- The turning member of a spring-applied holding brake in a servo motor.
- It is clamped between an armature (52 mm, bore 13) and a fixed plate (bore 32, 2.5 thick). Open, these stand 2.65 mm apart; the armature travels 0.15.
- Springs press with 153 N. At a friction as low as 0.25 the brake must still hold 1.3 N m.
- Datum: the armature's face when shut. A steel hub, 18 mm square with 3 mm corners, reaches from 1 to 10 mm ahead of it, and the disc must slide on it. The hub enters blind.
- A fixed board lies 9 mm ahead of the datum.
- Three spacers leave a clear circle of 43 mm.
- Runs free at up to 5000 rpm, near 100 °C. Need: 50,000 a year.

Torque sets the friction radius: 1.3 / (153 x 0.25 x 2) = 17 mm at least. The disc is 42 mm across, which clears the spacers by 0.5, and only a band from 36 to 42 mm touches. Its mean radius of 19.5 mm gives 1.5 N m. The pressure is 153 / 368 = 0.42 MPa. Inside the band both faces are relieved by 0.3 mm, so contact can't creep inward.

Friction ring and carrier in one piece save a bonded joint. The disc is hot-pressed from friction material bonded with bakelite, then faced on both sides to 2.5 mm, because that thickness sets the brake's gap.

A web that thin would bear poorly on the hub, so a 28 mm boss runs forward through the plate's 32 mm bore and ends 6 mm from the datum. That gives 5 mm of overlap with the hub, lead-ins included. The square hole has 0.1 mm of play at its narrow end and 0.5° of draft, and a 0.8 mm chamfer at the mouth lets the hub find it.

The part in CadQuery (millimetres):

```python
"""Brake disc."""

from math import radians, tan
import cadquery as cq

DISC_D, DISC_T, DISC_FACE_ID, DISC_RELIEF, DISC_BOSS_D, DISC_L, DISC_DRAFT = 42, 2.5, 36, 0.3, 28, 6, 0.5
HUB_AF = 18
HUB_R = 3
HUB_PLAY = 0.1
HUB_LEAD_IN = 0.8


def hub_outline(play=0):
    outline = cq.Sketch().rect(HUB_AF + play, HUB_AF + play).vertices().fillet(HUB_R + play / 2)
    return outline.reset().wires().val()


def hub_cutter(play):
    """The drafted square, widest at the boss."""
    outline = hub_outline(play)
    top = outline.moved(cq.Location((0, 0, DISC_L), (0, 0, 1), 45))
    bottom = outline.offset2D(-DISC_L * tan(radians(DISC_DRAFT)), "intersection")[0]
    bottom = bottom.moved(cq.Location((0, 0, 0), (0, 0, 1), 45))
    # one flat and the corners beside it are spline surfaces
    edges = [
        e.transformGeometry(cq.Matrix()) if e.Center().x + e.Center().y > HUB_AF / 4 else e
        for e in bottom.Edges()
    ]
    return cq.Workplane(obj=cq.Solid.makeLoft([top, cq.Wire.assembleEdges(edges)]))


def brake_disc_blank():
    """As pressed; z = 0 is the face toward the armature."""
    rim, face, boss, web = DISC_D / 2, DISC_FACE_ID / 2, DISC_BOSS_D / 2, DISC_T - DISC_RELIEF
    mouth = HUB_PLAY + 2 * (DISC_L - DISC_RELIEF) * tan(radians(DISC_DRAFT))
    return (
        cq.Workplane("XZ")
        .polyline([(0, DISC_RELIEF), (face, DISC_RELIEF), (face, 0), (rim, 0), (rim, DISC_T), (face, DISC_T), (face, web),
                   (boss, web), (boss - 0.1, DISC_L), (0, DISC_L)])
        .close()
        .revolve(360, (0, 0), (0, 1))
        .edges(cq.selectors.RadiusNthSelector(1))
        .fillet(0.8)
        .cut(hub_cutter(mouth))
        .faces(">Z")
        .edges()
        .filter(lambda e: e.BoundingBox().xmax < boss - 1)
        .chamfer(HUB_LEAD_IN)
    )


result = brake_disc_blank()
```
